Each channel of a 96-channel pipetting head ends in one of these, which carries air to a disposable tip; that makes 28,800 a year. From the head's underside, its hole is 5.6 mm wide for 2.9 mm, with a flared mouth of 6.2 mm, then threaded M5 to 9.5 mm deep. A 4 × 1 mm O-ring must seal in the wide part. The tip's rim has to stop 25.5 mm below the underside. Its mouth is 4.7 mm, narrowing to 4.5 mm at 7.5 mm deep, and a 3 × 1 mm O-ring seals and holds it. Tips may stand 1 mm off centre, and each may be pressed on with up to 9.3 N. A stripper plate with 6.9 mm holes, opening to 8.5 mm over its top 0.8 mm, rests against the underside and slides down past the part. Channels are 9 mm apart, so any tool must reach it from below.

Twenty-eight thousand slender round parts a year suit bar turning, and stainless 303 cuts freely and doesn't rust above wet plates.

A 5.56 mm pilot centres the nozzle in its hole and a 7.5 mm flange, 0.3 mm thick, sets it square; the stripper's flared holes clear the flange. The upper ring sits on a 4 mm groove and is squeezed 20%. Below, the shank is 6.5 mm, inside the stripper's 6.9.

The tip stops against a collar milled to a 5.5 mm hexagon, so a socket from below can turn it. The cone starts at 4.58 mm, clear of the tip, and only guides; the ring in its 3 mm groove does the sealing, squeezed 17%. The end narrows to 2.5 mm and enters a mouth 1.1 mm aside.

The air hole is 2.2 mm for 26 mm, then 1.5 mm. That leaves 0.75 mm of wall under the lower ring and only 14.5 mm to drill with the thin drill.

The model, in build123d:

```python
"""Nozzle."""

from build123d import *

STANDING = (Align.CENTER, Align.CENTER, Align.MIN)
TIP_COLLAR_H = 7.5
TIP_MOUTH_D = 4.7
TIP_THROAT_D = 4.5
NOZZLE_D, NOZZLE_L, NECK_D, NECK_W, COLLAR_H = 6.5, 25.5, 4.8, 2, 3
COLLAR_FLATS = 5.5  # for an ISO 272 socket
CONE_D = TIP_MOUTH_D - 0.12  # the cone only guides: the ring, squeezed 17%, seals and holds the tip, and the collar sets its depth
CONE_L, NOZZLE_END_D, NOZZLE_END_L, TIP_SEAL_D, TIP_SEAL_DROP = 7, 2.5, 1.8, 3, 0.8  # the end finds a tip 1.1 aside
STUB_D, STUB_L, NOZZLE_BORE, NOZZLE_BORE_L, NOZZLE_MOUTH = 5, 8, 2.2, 26, 1.5
FLANGE_D, FLANGE_T, PILOT_D, PILOT_L = 7.5, 0.3, 5.56, 1.5  # flange and pilot set the nozzle square and on centre
GLAND_W = 1.4
PISTON_D = 4


def boss(d, z0, z1, points=((0, 0),), mode=Mode.ADD):
    with Locations(*[(x, y, z0) for x, y in points]):
        Cylinder(d / 2, z1 - z0, align=STANDING, mode=mode)


def bore(d, z0, z1, points=((0, 0),)):
    boss(d, z0, z1, points, Mode.SUBTRACT)


def turned(profile, mode=Mode.ADD):
    """Revolves a profile of (diameter, z) about Z."""
    with BuildSketch(Plane.XZ) as half:
        with BuildLine():
            Polyline([(d / 2, z) for d, z in profile], close=True)
        make_face()
    revolve(half.sketch, Axis.Z, mode=mode)


def cone_d(drop):
    """The diameter of the cone so far below the nozzle's collar; it follows the taper of the tip's mouth, clear of it."""
    return CONE_D - (TIP_MOUTH_D - TIP_THROAT_D) * drop / TIP_COLLAR_H


neck, groove, end = COLLAR_H + NECK_W / 2 - NOZZLE_L, -NOZZLE_L - TIP_SEAL_DROP, -NOZZLE_L - CONE_L
with BuildPart() as p:
    turned([(0, STUB_L), (STUB_D - 1, STUB_L), (STUB_D, STUB_L - 0.5), (STUB_D, PILOT_L + GLAND_W), (PISTON_D, PILOT_L + GLAND_W),
            (PISTON_D, PILOT_L), (PILOT_D, PILOT_L), (PILOT_D, 0), (FLANGE_D, 0), (FLANGE_D, -FLANGE_T),
            (NOZZLE_D, -FLANGE_T - (FLANGE_D - NOZZLE_D) / 2),
            (NOZZLE_D, -NOZZLE_L), (CONE_D, -NOZZLE_L), (cone_d(TIP_SEAL_DROP), groove), (TIP_SEAL_D, groove),
            (TIP_SEAL_D, groove - GLAND_W), (cone_d(TIP_SEAL_DROP + GLAND_W), groove - GLAND_W),
            (cone_d(CONE_L - NOZZLE_END_L), end + NOZZLE_END_L), (NOZZLE_END_D, end), (0, end)])
    with Locations((0, 0, neck)):
        Torus((NECK_D + NECK_W) / 2, NECK_W / 2, mode=Mode.SUBTRACT)
    with BuildSketch(Plane.XY.offset(-NOZZLE_L)):
        Circle(NOZZLE_D)
        RegularPolygon(COLLAR_FLATS / 2, 6, major_radius=False, mode=Mode.SUBTRACT)
    extrude(amount=NOZZLE_L + neck, mode=Mode.SUBTRACT)
    bore(NOZZLE_MOUTH, -NOZZLE_L - CONE_L, STUB_L)
    bore(NOZZLE_BORE, STUB_L - NOZZLE_BORE_L, STUB_L)

result = p.part
```
